Close one bay of a welding machine's bed, so that a cable chain can roll on it and dropped parts don't fall through. It is not a walkway.

Measure from the bed beam's inner face and from the middle of the first cross member. The bay is 510 mm wide, up to the side of the rack's support. Four cross members, 100 mm wide with level tops, stand at 0, 770, 1,540 and 2,310 mm. The panel in front ends at -24 mm, and the next one starts at 2,310 mm. The chain is 100 mm wide and runs lengthwise, centred 195 mm from the beam. A stop pad of 130 x 170 mm is welded straight to the first cross member, centred 320 mm from the beam and at 20 mm. It takes the table's impact, so the panel must leave it free. Twelve machines a year; weld spatter falls here.

The chain and its leads are light, so 3 mm S235 plate is enough over the 670 mm clear between cross members. It is laser-cut flat and needs no folds, since the members and the beam it is welded to hold it level.

The panel is 508 x 2,326 mm. It starts at -20 mm and ends at 2,306 mm, which leaves a 4 mm gap to each neighbour for cutting and welding errors. It bears on 70 mm of the first member and 46 mm of the last. Across the bay, a panel of the full 510 mm has no gap at all, so a bay welded 1 mm narrow won't take it. At 508 mm, set against the beam, the panel leaves 2 mm at the rack's support.

A notch in the front edge, 134 mm wide and 127 mm deep, clears the stop pad by 2 mm. The pad thus sits on the cross member itself, and impacts don't pass through thin plate. The notch's inner corners have a 5 mm radius. The cut edges get a 0.4 mm chamfer, because hands and cables meet them.

The part in FreeCAD (millimetres):

```python
"""Left deck.

x is measured from the machine's middle: the bed beam's inner face is at -640.
y is measured from the panel's front edge: the middle of the first cross member is at 20.
z is measured from the cross members' tops.
This y and z are the finished panel's; STOP_Y, DECK_Y and CROSS_TOP are in the machine's, until origin is subtracted.
"""

import FreeCAD as App
import Part
from FreeCAD import Vector


def row(count, pitch, middle=0):
    return [middle + (k - (count - 1) / 2) * pitch for k in range(count)]


def grid(xs, ys, zs=0):
    """Every point of the given coordinates; each is a number or a list."""
    xs, ys, zs = (v if isinstance(v, (list, tuple)) else [v] for v in (xs, ys, zs))
    return [Vector(x, y, z) for x in xs for y in ys for z in zs]


EDGE_BREAK = 0.4  # on the cut edges that a hand meets
RAIL_X = row(2, 1380)
BED_Y = (-3200, 1920)
BED_L = BED_Y[1] - BED_Y[0]
BED_TUBE = (100, 200, 8)
RACK_TUBE = (100, 50, 6)
CROSS_L, CROSS_TOP = 2 * RAIL_X[1] - BED_TUBE[0], 326
SILL_Y = (25, 225)
DECK_T = 3
NOSE_DECK_L = 460
RACK_GAP = 2  # from the panel to the rack's support, for a bay that is welded narrow
DECK_L = (BED_L - NOSE_DECK_L) / 2
DECK_Y = [BED_Y[0], *(BED_Y[0] + NOSE_DECK_L + k * DECK_L for k in range(3))]
STOP_X, STOP_Y = row(2, 640), (-2700, SILL_Y[1])
STOP_PAD = (130, 170, 20)
RACK_BAR_X = -80


def span(size):
    return size if isinstance(size, (tuple, list)) else (-size / 2, size / 2)


def plate(x, y, t, r, at=Vector(0, 0, 0)):
    """A rectangle with corners of radius r, raised from a point's level."""
    (x0, x1), (y0, y1) = span(x), span(y)
    box = Part.makeBox(x1 - x0, y1 - y0, t, at + Vector(x0, y0, 0))
    return box.makeFillet(r, [e for e in box.Edges if e.BoundBox.ZLength > t / 2])


LEFT_DECK_X = (-CROSS_L / 2, RACK_BAR_X - RACK_TUBE[0] / 2 - RACK_GAP)
STOPS = grid(STOP_X, STOP_Y, CROSS_TOP)
k = 1

origin = Vector(0, DECK_Y[k], CROSS_TOP)
panel = plate(LEFT_DECK_X, (0, DECK_Y[k + 1] - DECK_Y[k] - 4), DECK_T, 2)
for stop in STOPS:
    panel = panel.cut(plate(STOP_PAD[0] + 4, STOP_PAD[1] + 4, DECK_T, 5, stop - origin))
panel = panel.makeChamfer(EDGE_BREAK, [e for e in panel.Edges if e.BoundBox.ZLength < DECK_T / 2])

result = panel
Part.show(result)
```
